Pressed by a button, this slide closes two contact bridges and latches about 2.8 mm in; it travels 4 mm, bears 50 N and is needed 1,000,000 times a year in V-0 plastic. From its upper stop face and axis: the guide above is a bore 6.45 mm square narrowing to 6.3 mm at 6.9 mm up; the button's socket, 3.3 mm square and 5.5 mm deep, starts 7.3 mm up; the floor lies 12.3 mm down in a well 5.6 x 6.4 mm, crossed by a trench 14.9 x 2.1 mm of the same depth, with a return spring 3 mm across and 18.5 mm long standing 0.5 mm behind the axis. The bridges, 3.2 mm wide with ears that straddle 1.5 mm posts, hang 4.9 mm to each side with undersides 6.1 mm down, under springs of 2.7 mm bore and 4.6 mm length, in a chamber 15.1 mm long; a 0.5 mm latch wire, swinging 12 degrees each way and sprung inwards, points at the front face 7.05 mm down.

Unfilled PA6 V0 slides on its guide and on the latch wire without glass fibres to scour them. The slide is 6.2 mm square, with an H-shaped spigot 3.2 mm wide for the socket.

Below, a frame 1.5 mm thick has a window 3.45 mm wide for each bridge. The sill carries the bridge until it lands, the roof holds its spring on a peg, and the roof's top is the upper stop. The foot is the lower stop, so the wire never takes the finger's force.

The heart track is cut into the front face in three lanes, 0.6 to 1.2 mm deep. Each lane ends in a 0.3 mm drop into the next, so the wire cannot go back. The notch is rounded to 0.3 mm for the 0.25 mm radius of the wire.

The spring's bore, 3.5 mm wide, sits 0.5 mm back. That leaves 0.65 mm behind the deepest lane; a centred bore would leave 0.15 mm.

CAD program (CadQuery, mm):

```python
"""Plunger. Square slide with the button's spigot above, and the carrier for bridges, springs and latch below.

The origin is on the axis, 13.3 mm below the upper stop face; the front faces -Y.
"""

import math

import cadquery as cq

DRAFT = 0.5
WALL = 0.9
EDGE_R, CORNER_R, SMALL_R, BREAK_R = 0.4, 0.3, 0.2, 0.15
STRIP_T = 0.8
TAB_Z = 3.7
POLE_X = 4.9
GAP = 1.7
TIP_H = 0.5
BRIDGE_W = 3.2
STROKE = 4
RIM_Z = 12.3
FLOOR = 1
POST_Y = 0.5
DECK_Z = 14
DECK_T = 0.7
BEARING_H = 0.7
SLIDE_W = 6.2
SLIDE_Z = 20.6
SPIGOT = ((SLIDE_Z, 3.2, 3.2), (24.3, 3.1, 3.1), (25.8, 1.6, 2.3))  # height, length, width
SPIGOT_WEB, SPIGOT_SLOT = 1, 1.5
CARRIER_W, FRAME_L, FRAME_T, FRAME_PLAY, LEAD_IN = 5, 14.6, 1.5, 0.25, 0.3
ROOF_W, ROOF_T, ROOF_PEG_D, ROOF_PEG_H, BORE_D, BORE_Z = 3.4, 0.7, 2.4, 0.6, 3.5, 19.5
POINT, LEFT_LOBE, NOTCH, RIGHT_LOBE = (0.25, 1.2), (-0.3, 3.1), (0.4, 2.35), (0.75, 2.8)
DIVIDER = (0.15, 3.6)  # left of the notch, so that the second press sends the tip to the right
FIRST_DROP, LAST_DROP = (-0.7, 3.6), (0.8, 0.85)
TRACK_X, TRACK_TOP, TRACK_END, REST_X, MOUTH_X, TRACK_DEPTH, DROP = (-1.05, 1.55), 4.5, -1.3, 0.35, 0.8, 0.6, 0.3
ENTRY_RAMP, RETURN_RAMP = (1.2, 2.8), (2.1, 2.75)  # the return ramp lies in the straight lane, where the contact springs still push
LANES = [  # corners, and the floor as (height, drops below its highest place)
    ([(-MOUTH_X, TRACK_END), (MOUTH_X, TRACK_END), (REST_X, -0.4), (REST_X, 0), LAST_DROP, POINT, (-0.4, 2.8), LEFT_LOBE, FIRST_DROP,
      (TRACK_X[0], 3.15), (TRACK_X[0], 2.2), (-REST_X, 0.2), (-REST_X, -0.4)], [*zip(ENTRY_RAMP, (2, 0))]),
    ([LEFT_LOBE, NOTCH, RIGHT_LOBE, DIVIDER, (DIVIDER[0], TRACK_TOP), (-0.45, TRACK_TOP), (-0.45, 3.9), FIRST_DROP], [(0, 1)]),
    ([RIGHT_LOBE, (0.9, 2.55), (0.85, 2.3), POINT, LAST_DROP, (TRACK_X[1], 2.3), (TRACK_X[1], TRACK_TOP), (1.05, TRACK_TOP), DIVIDER],
     [*zip(RETURN_RAMP, (1, 2))])]
HOOK_D = 0.5
HOOK_L = 6.5
TAB_TOP = TAB_Z + STRIP_T
BRIDGE_Z = TAB_TOP + 2 * TIP_H + GAP
STOP_Z = DECK_Z - DECK_T
ROOF_Z = STOP_Z - ROOF_T
FOOT_Z = FLOOR + STROKE
PIVOT_Z = RIM_Z + BEARING_H - HOOK_D / 2
UPRIGHT = (True, True, False)


def level(z):
    return cq.Workplane("XY", origin=(0, 0, z))


def rounded(length, width, radius):
    return cq.Sketch().rect(length, width).vertices().fillet(radius)


def lane(corners, floor):
    """One lane of the latch track, to be sunk into the plunger's front"""
    face, rest = -SLIDE_W / 2, PIVOT_Z - HOOK_L
    bed = [(TRACK_DEPTH + drops * DROP, height) for height, drops in floor]
    sunk = cq.Workplane("XZ", origin=(0, 0, rest)).polyline(corners).close().extrude(SLIDE_W)
    if NOTCH in corners:  # a round seat for the wire, so that it doesn't wedge the lobes apart
        sunk = sunk.edges("|Y").edges("<Z").fillet(CORNER_R)
    depth = (
        cq.Workplane("YZ", origin=(0, face, rest))
        .polyline([(0, -rest), (bed[0][0], -rest), *bed, (bed[-1][0], HOOK_L), (0, HOOK_L)])
        .close()
        .extrude(SLIDE_W, both=True)
    )
    return sunk.intersect(depth)


slide = (
    level(ROOF_Z)
    .placeSketch(rounded(SLIDE_W, SLIDE_W, EDGE_R))
    .extrude(SLIDE_Z - ROOF_Z, taper=DRAFT)
    .faces(">Z").edges().fillet(BREAK_R)
)
spigot = (
    cq.Workplane("XY")
    .placeSketch(*[rounded(length, width, SMALL_R).moved(cq.Location((0, 0, z))) for z, length, width in SPIGOT])
    .loft(ruled=True)
)
slot_x = (SLIDE_W + SPIGOT_WEB) / 2
slots = (
    level(SLIDE_Z)
    .placeSketch(
        cq.Sketch()
        .push([(-slot_x, 0), (slot_x, 0)])
        .rect(SLIDE_W, SPIGOT_SLOT)
        .reset()
        .vertices()
        .fillet(SMALL_R)
    )
    .extrude(SPIGOT[-1][0] - SLIDE_Z, taper=-DRAFT)
)
plunger = slide.union(spigot).cut(slots)

# Carrier with a window for each bridge; its foot is the lower stop, the roofs are the upper; foot and sills lead into the well
frame = (
    level(BRIDGE_Z - WALL)
    .box(FRAME_L, FRAME_T, ROOF_Z - BRIDGE_Z + WALL, centered=UPRIGHT)
    .faces("<Z").edges().chamfer(LEAD_IN)
)
carrier = (
    level(FOOT_Z)
    .box(CARRIER_W, SLIDE_W, ROOF_Z - FOOT_Z, centered=UPRIGHT)
    .faces("<Z").edges().chamfer(LEAD_IN)
)
# for the return spring, set back to clear the heart track
bore_r, bore_h, lean = BORE_D / 2, BORE_Z - FOOT_Z, math.tan(math.radians(DRAFT))
bore = (
    cq.Workplane("XZ", origin=(0, POST_Y, FOOT_Z))
    .polyline([
        (0, 0),
        (bore_r + BREAK_R, 0),
        (bore_r - BREAK_R * lean, BREAK_R),
        (bore_r - bore_h * lean, bore_h),
        (0, bore_h),
    ])
    .close()
    .revolve(360, (0, 0), (0, 1))
)
plunger = plunger.union(frame).union(carrier).cut(bore)

windows = (
    level(BRIDGE_Z)
    .pushPoints([(POLE_X, 0), (-POLE_X, 0)])
    .box(BRIDGE_W + FRAME_PLAY, FRAME_T, ROOF_Z - BRIDGE_Z, centered=UPRIGHT)
)
roof_x = (FRAME_L + CARRIER_W) / 4
roofs = (
    level(ROOF_Z)
    .pushPoints([(roof_x, 0), (-roof_x, 0)])
    .box((FRAME_L - CARRIER_W) / 2, ROOF_W, ROOF_T, centered=UPRIGHT)
)
pegs = (
    level(ROOF_Z)
    .pushPoints([(POLE_X, 0), (-POLE_X, 0)])
    .circle(ROOF_PEG_D / 2)
    .extrude(-ROOF_PEG_H)
)
plunger = plunger.cut(windows).union(roofs).union(pegs)

for corners, floor in LANES:
    plunger = plunger.cut(lane(corners, floor))

result = plunger
```
